What's wanted is the lid of a swivel bearing that also keeps the bearing upright. It belongs to the steered drive of a 500 kg cart tug.

Origin on the swivel axis; z from the ground, y rearward. The bearing housing is 134 mm across, with flats at x ±66 and its top at z 185; M6 threads lie on a 114 mm circle at 45°. The 95 mm outer ring must be held down, while a 68 mm clip turns freely inside. Two ties, running beside x ±66, hold the lid at y −40, z 242 by M10 screws; together they pull or push with 814 N lengthwise. Suspension arms pass at x ±68.

A stop arm, 22 mm wide and 57 mm long, turns above at z 197 to 201 and must halt at 90° each way on 20 mm rubber sleeves over 12 mm posts, which have 8 mm spigots. 300 a year.

The ties act 53 mm above the lid, so it needs two stiff uprights. I bend them from the lid itself, in 4 mm S235, laser cut. They stand with their outer faces at x ±64, clear of the arms, and lie in the plane of the force. Each takes 407 N × 53 mm = 22 N m on a foot 60 mm long: 9 MPa. Bent across the force they would be far weaker. They taper upward to the tie screw's 10 mm hole.

The middle hole is 86 mm. It laps the 95 mm ring by 4.5 mm all round and leaves 9 mm round the clip. Four 6.6 mm holes match the housing's screws.

The stop posts sit in 8 mm holes at x ±50, y 21: half the arm's width plus the sleeve's radius, so the arm meets the rubber at exactly 90°. They are welded in.

The part in build123d (millimetres):

```python
"""Swivel plate. It shuts the bearing in its housing, and carries the swivel's stops. The ties hold its two masts."""

from math import cos, pi
from build123d import *

heavy_t = 4
clearance = {3: 3.4, 4: 4.5, 5: 5.5, 6: 6.6, 8: 9, 10: 11}


def grid(xs, ys):
    return [(x, y) for x in xs for y in ys]


def corners(x, y):
    return grid((-x, x), (-y, y))


def bolt_circle(d):
    return corners(d / 2 * cos(pi / 4), d / 2 * cos(pi / 4))


length = 1385
swivel_bearing, swivel_z = (60, 95, 18), 167  # 6012-2RS
housing_bore = 86
housing_screws = bolt_circle(114)
arm_width = 22
buffer_d = 20
buffer_x = 50
stop_spigot = 8
web_z = swivel_z + swivel_bearing[2]
mast_x = 64
mast_ys = (-62, -2)
tie_ys = (-150, -40)
tie_z = 242


def folded(points, t):
    """The section of a sheet t thick. The points run along one face, and the metal lies to their left."""
    path = [Vector(*p) for p in points]
    lefts = [Vector(0, 0, 1).cross((b - a).normalized()) for a, b in zip(path, path[1:])]
    mitres = [lefts[0], *((a + b) / (1 + a.dot(b)) for a, b in zip(lefts, lefts[1:])), lefts[-1]]
    other = [p + m * t for p, m in zip(path, mitres)]
    with BuildSketch() as section:
        Polygon(*path, *other[::-1], align=None)
        for k, (a, b) in enumerate(zip(lefts, lefts[1:]), 1):
            outside, inside = (path[k], other[k]) if a.cross(b).Z > 0 else (other[k], path[k])
            fillet(section.vertices().sort_by_distance(inside)[0], t)
            fillet(section.vertices().sort_by_distance(outside)[0], 2 * t)
    return section.sketch


def across(y):
    """The x-z plane at y; it looks forward."""
    return Plane.XZ.offset(-y)


def along(x):
    """The y-z plane at x; it looks to the right."""
    return Plane.YZ.offset(x)


def level(z):
    return Plane.XY.offset(z)


def outline(points, radius=0):
    with BuildSketch() as face:
        Polygon(*points, align=None)
        if face.face().normal_at().Z < 0:
            Polygon(*points[::-1], align=None, mode=Mode.REPLACE)
        if radius:
            fillet(face.vertices(), radius)
    return face.sketch


def holes(points, d, plane=Plane.XY, depth=length):
    with Locations(*[plane.location * Pos(*p) for p in points]):
        Hole(d / 2, depth)


buffers = grid((-buffer_x, buffer_x), [(arm_width + buffer_d) / 2])

flat_x, fold_z, rim, (front, rear) = mast_x - 2 * heavy_t, web_z + 2 * heavy_t, 62, mast_ys
deck = [(flat_x, front), (flat_x, rear + heavy_t), (rim, rear + heavy_t), (rim, 36), (38, 60)]
with BuildSketch() as mast:
    add(outline([(front, fold_z), (rear, fold_z), (tie_ys[1] + 12, tie_z + 14), (tie_ys[1] - 14, tie_z + 14)]))
    fillet(mast.vertices().group_by(Axis.Y)[-1], 8)
with BuildPart() as plate:
    extrude(level(web_z) * outline(deck + [(-x, y) for x, y in deck[::-1]]), heavy_t)
    extrude(across(front) * folded([(-mast_x, fold_z), (-mast_x, web_z), (mast_x, web_z), (mast_x, fold_z)], heavy_t), rear - front, dir=(0, 1, 0))
    for side in (-1, 1):
        extrude(along(side * mast_x) * mast.sketch, heavy_t, dir=(-side, 0, 0))
    holes([(tie_ys[1], tie_z)], 10, Plane.YZ)
    holes([(0, 0)], housing_bore)
    holes(housing_screws, clearance[6])
    holes(buffers, stop_spigot)

result = plate.part
```
